Two geared drives hang on an upright steel plate, 390 mm long and 8 mm thick, and this part anchors that plate to a machine's worktop. Take one end of the plate and its front face as datum. Six M8 threads wait in a bed under the worktop, at 35, 160 and 355 mm along and at 84 and 148 mm behind the face. The frame that carries the bed starts 34 mm behind the face; ahead of it the worktop is bare 1.5 mm sheet. A 6 mm gusset stands square to the plate, 205 mm along, and ends 159 mm behind the face.

There is room from 24 mm in front of the face to 200 mm behind it. An overhung arm pulls the plate forward with about 36 N·m, and the drives can twist it with 200 N·m about an axis square to its face. The area is damp. Build rate: 500 a year.

Plate and gusset both need a flat base to be welded to, and the six threads need a clamped flange. One rectangle does it: 390 × 184 × 8 mm, laser-cut from 304 with six 9 mm holes.

It is as long as the upright plate. It starts 10 mm in front of the plate's face, which leaves a ledge for a weld on that side too, and runs to 174 mm behind it, past the gusset's end and the rear screws.

The forward pull tries to lift the rear row. The foot tips about the front of the frame, since the bare sheet ahead of it gives, and the rear row is 114 mm from there: 36 N·m / 0.114 m = 316 N over three screws. The twist works across the 320 mm between the end screws: 200 / 0.32 = 625 N over two. M8 screws carry that easily.

The 8 mm thickness matches the upright plate, so both sides of the weld heat alike.

The model, in OpenSCAD:

```openscad
// Drive foot, drawn in the machine's coordinates: the upright plate's datum end is at x = 100, its front face at y = 516 (behind it is +y), and the worktop's top at z = 845.

$fn = 96;

CLEAR_8 = 9;
TOP = 845;
DRIVE_Y = 516;
DRIVE_T = 8;
DRIVE_X = [100, 490];
FOOT_Y1 = 690;
FOOT_SCREWS = [for (x = [135, 260, 455], y = [600, 664]) [x, y]];
eps = 0.01;

module block(x0, x1, y0, y1, z0, z1) {
    translate([x0, y0, z0])
        cube([x1 - x0, y1 - y0, z1 - z0]);
}

module drill(points, d, depth) {
    for (p = points)
        translate([p[0], p[1], p[2] - eps])
            cylinder(d = d, h = depth + 2 * eps);
}

difference() {
    block(DRIVE_X[0], DRIVE_X[1], DRIVE_Y - 10, FOOT_Y1, TOP, TOP + DRIVE_T);
    drill([for (s = FOOT_SCREWS) [s[0], s[1], TOP]], CLEAR_8, DRIVE_T);
}
```
